Behind the lid of a pool skimmer, one piece carries the lid's hinge and the back of the stern's hand scoop, and passes both loads to the electronics box. From the middle of the hinge's axis: two 5 mm pins, 40 long, stand out of the lid's knuckle, which ends 98 mm to each side, and reach 121.6. The box has four 6.6 mm screw bosses at 92 to each side, 34 and 61 below, ending about 12.7 aft. Its top lies 26 below, and its rear wall up to 3 aft. Two 10 mm plugs stand out of that wall at 57 to each side, 61 below, and the solar panel's lead passes astern between them. The hulls' inner walls stand at 116 to each side and end 21 below. The stern cover needs screws at 0 and 64 to each side, 22 below, and at 108.5 to each side, 21 aft and 2.3 above. The lid must stop at 100 degrees, where a tail at each end of the knuckle offers a face 21 mm from the axis. Someone may press the open lid's tip, 436 mm out, with 10 N. The boat weighs 5 kg, and may be lifted by the scoop's lip, about 62 aft. It stands in full sun; 60,000 are needed a year.

The open lid sets the load: it bends the legs with 10 N x 436 mm, or 4.4 N m, and the boat hung from the scoop with 49 N x 48 mm, or 2.4 N m. At the stops, 10 N x 436 / 21 shared by two is about 104 N on each. The stops must therefore stand close to solid support.

I make it as one ASA moulding. A wall behind the lid runs down in two legs, one at each end, to the box's screws. It is 3.4 mm thick at the waist and thins to about 2.3 mm at the feet, which is the draft. Upright ribs stiffen the legs, so the middle can be cut away lower down, where the plugs and the lead pass.

At each end a hollow cheek holds the pin in two webs, 3.4 mm inboard and 2.6 mm outboard, with a rib behind it between them. Side slides form the bores, and a slide from astern forms the seven screw holes through the wall, which also lie across the draw. The lug that stops the lid's tail joins the cheek's front, and a notch beside it lets the tail swing through.

Two bosses behind the cheeks take the cover's top screws, and three plain holes take those for the scoop.

CAD program (FreeCAD, mm):

```python
"""Hinge bar. The wall behind the lid, with a hollow cheek for each hinge pin; two ribbed legs take the lid's and the hand scoop's loads to the electronics box.

x points to starboard, y forward, z up; the middle of the hinge's axis is at (0, -205, 181).
"""

import math
import FreeCAD as App
import Part
from FreeCAD import Vector

WALL = 2.5
DRAFT, SLIGHT, PIN_DRAFT = 1, 0.7, 0.55  # on the top screws' bosses and their ribs; in the cheeks' hollows; on the wall, cheeks, other ribs, lugs and pilot holes
BOSS, PILOT, CLEAR = 6.6, 2.3, 3.2  # for 2.9 tapping screws
STERN_Y = -221
STEP_Y = -121
BOX_Y = (-208, STEP_Y)
BOX_Z = (102, 155)
BOX_REAR_SCREWS = [(x, z) for x in (-92, 92) for z in (120, 147)]
TOP_SCREW, TOP_SEAT_Z = (108.5, -226), 183.3
SCOOP_SCREWS = [(x, 159) for x in (-64, 0, 64)]
HINGE = (-205, 181)
HINGE_PIN = 5
KNUCKLE_X = 98
LID_OPEN = 100
KEEL_X = 93.7
TAIL_L, TAIL_DROP = 23.5, 7  # how far the closed lid's tail reaches aft of the hinge's axis, and how far below it lies the face that stops the open lid
HINGE_BAR_Y, HINGE_BAR_WAIST, HINGE_BAR_FOOT = (STERN_Y + 0.2, STERN_Y + 3.6), 172, 113


def point(axis, u, v, w):
    return Vector(*{"x": (w, u, v), "y": (u, w, v), "z": (u, v, w)}[axis])


def lean(degrees):
    return math.tan(math.radians(degrees))


def rectangle(u0, u1, v0, v1):
    return [(u0, v0), (u1, v0), (u1, v1), (u0, v1)]


def symmetric(half):
    """A half outline and its mirror image."""
    return half + [(-c[0], *c[1:]) for c in reversed(half) if c[0]]


def corner_ways(corners):
    """Each corner with its radius, and the directions that lead into it and out of it."""
    spots = [Vector(c[0], c[1], 0) for c in corners]
    return [(p, c[2] if len(c) > 2 else 0, (p - a).normalize(), (b - p).normalize())
            for c, a, p, b in zip(corners, spots[-1:] + spots, spots, spots[1:] + spots[:1])]


def inset(corners, by):
    """The outline moved inward; outward if by is negative."""
    ways = corner_ways(corners)
    hand = math.copysign(1, sum(a[0].cross(b[0]).z for a, b in zip(ways, ways[1:] + ways[:1])))
    moved = []
    for p, radius, into, out in ways:
        q = p + Vector(-into.y - out.y, into.x + out.x, 0) * (hand * by / (1 + into.dot(out)))
        moved.append((q.x, q.y, radius and max(radius - by * math.copysign(1, hand * into.cross(out).z), 0.3)))
    return moved


def outline(corners, axis, at):
    """The closed wire of lines and arcs."""
    arcs = []
    for p, radius, into, out in corner_ways(corners):
        half = math.acos(max(-1, min(1, into.dot(out)))) / 2
        run = radius * math.tan(half)
        spots = [p - into * run, p + (out - into).normalize() * (radius / math.cos(half) - radius), p + out * run] if radius else [p]
        arcs.append([point(axis, s.x, s.y, at) for s in spots])
    edges = []
    for arc, following in zip(arcs, arcs[1:] + arcs[:1]):
        if len(arc) == 3:
            edges.append(Part.Arc(*arc).toShape())
        if (following[0] - arc[-1]).Length > 1e-6:
            edges.append(Part.LineSegment(arc[-1], following[0]).toShape())
    return Part.Wire(edges)


def tapered(corners, axis, stations):
    """The flat-sided solid through the sharp-cornered outline, which is inset by its own amount at each station."""
    rings = [[point(axis, c[0], c[1], at) for c in inset(corners, by)] for at, by in stations]
    faces = [Part.Face(Part.makePolygon(ring + ring[:1])) for ring in (rings[0], rings[-1])]
    for near, far in zip(rings, rings[1:]):
        for a, b, c, d in zip(near, near[1:] + near[:1], far[1:] + far[:1], far):
            faces.append(Part.Face(Part.makePolygon([a, b, c, d, a])))
    return Part.Solid(Part.Shell(faces))


def prism(corners, axis, start, end, draft=0):
    """The outline at start, extruded to end; it narrows on the way by the draft."""
    if not draft:
        return Part.Face(outline(corners, axis, start)).extrude(point(axis, 0, 0, end - start))
    return tapered(corners, axis, [(start, 0), (end, abs(end - start) * lean(draft))])


def waisted(corners, axis, start, parting, end, draft):
    """The outline at the mould's parting; it narrows toward both ends."""
    return tapered(corners, axis, [(at, abs(at - parting) * lean(draft)) for at in (start, parting, end)])


def rod(centre, diameter, axis, start, end, draft=0):
    """A boss, pin or hole of that diameter at start."""
    base, way, length = point(axis, *centre, start), point(axis, 0, 0, end - start), abs(end - start)
    if not draft:
        return Part.makeCylinder(diameter / 2, length, base, way)
    return Part.makeCone(diameter / 2, diameter / 2 - length * lean(draft), length, base, way)


def pilot(centre, axis, start, end, diameter=PILOT):
    """The cored hole for a tapping screw that enters at start."""
    return rod(centre, diameter + 0.15, axis, start, end, PIN_DRAFT)


def both(*solids):
    """The features, and their mirror images on the port side."""
    return [*solids, *(s.mirror(Vector(0, 0, 0), Vector(1, 0, 0)) for s in solids)]


foot, waist, (aft, fore) = 160.5, HINGE_BAR_WAIST, HINGE_BAR_Y
crown = [(-230, 188.2), (-210, 188.2, 1), (-206.5, 186.5), (-203, 186.3), (-195, 179.3), (-195, 100), (-230, 100)]
plan = rectangle(KNUCKLE_X + 0.6, 122.3, aft, -199.2)
bar = prism(rectangle(-115.6, 115.6, aft, fore), "z", waist, HINGE_BAR_FOOT, PIN_DRAFT)
bar = bar.cut(prism(symmetric([(84, HINGE_BAR_FOOT - 1), (82, 140, 12)]), "y", -225, -210))
bar = bar.fuse(both(prism(crown, "x", 90, 130).common(waisted(plan, "z", foot, waist, 190, PIN_DRAFT)))).removeSplitter()
bar = bar.fuse(both(rod(TOP_SCREW, BOSS, "z", TOP_SEAT_Z - 0.06, waist, -DRAFT))).removeSplitter()
bar = bar.fuse(both(prism(rectangle(TOP_SCREW[0] - 1.6, TOP_SCREW[0] + 1.6, TOP_SCREW[1], STERN_Y + 1.5), "z", TOP_SEAT_Z - 0.5, waist, -DRAFT))).removeSplitter()
hollow = prism(rectangle(KNUCKLE_X + 3.8, 119.9, fore + 0.1, -201.6), "z", foot, 190, SLIGHT)
bar = bar.cut(both(prism(inset(crown, WALL), "x", 90, 130).common(hollow)))
for x, reach, top in ((KNUCKLE_X + 2.2, -207.6, foot + 1), (113, -204, 190)):
    rib = prism(rectangle(x - 1.4, x + 1.4, fore - 1.5, reach), "z", top, HINGE_BAR_FOOT + 2, PIN_DRAFT)
    bar = bar.fuse(both(rib.common(prism(inset(crown, 1), "x", 90, 130)))).removeSplitter()
brace = [(aft, HINGE_BAR_FOOT), (BOX_Y[0], HINGE_BAR_FOOT), (BOX_Y[0], BOX_Z[1]), (fore - 0.3, waist), (aft, waist)]
rib = prism(rectangle(85, 87.8, fore - 1.5, BOX_Y[0] - 0.5), "z", waist, HINGE_BAR_FOOT + 2, PIN_DRAFT)
bar = bar.fuse(both(rib.common(prism(brace, "x", 80, 90)))).removeSplitter()

# The lid's tail swings through a notch, and meets a lug ahead of the cheek
notch, cheek, toe = KEEL_X - 0.6, KNUCKLE_X + 0.6, BOX_Z[1] + 1
lug = prism([(notch, -197), (cheek, -197), (cheek, -201.2), (cheek + 4.4, -201.2), (cheek + 4.4, -189.4), (notch, -189.4)], "z", waist, toe, PIN_DRAFT)
above = prism([(notch - 1, toe + 8), (cheek - 0.3, toe + 8), (cheek + 0.4, waist + 1), (notch - 1, waist + 1)], "y", -198, -188)
tail = Part.makeBox(cheek - notch + 1.1, TAIL_L + 5, TAIL_DROP, Vector(notch - 1, -TAIL_L - 5, -TAIL_DROP))
tail = tail.transformed(App.Placement(Vector(0, *HINGE), App.Rotation(Vector(1, 0, 0), LID_OPEN)).toMatrix())
lug = lug.common(prism([(-205, toe), (-189, toe), (-189, toe + 10), (-197, waist), (-205, waist)], "x", 90, 110))
bar = bar.fuse(both(lug.cut([tail, above]))).removeSplitter()
bar = bar.cut(both(prism([(notch - 3, waist + 1), (notch, foot - 2), (cheek - 0.35, foot - 2), (cheek - 0.05, waist + 1)], "y", aft - 1, fore + 1)))
bar = bar.cut(both(pilot(TOP_SCREW, "z", TOP_SEAT_Z, waist), rod(HINGE, HINGE_PIN, "x", 95, 125)))
bar = bar.cut([rod(at, CLEAR, "y", fore + 1, aft - 1) for at in BOX_REAR_SCREWS + SCOOP_SCREWS])

result = bar.removeSplitter()
Part.show(result)
```
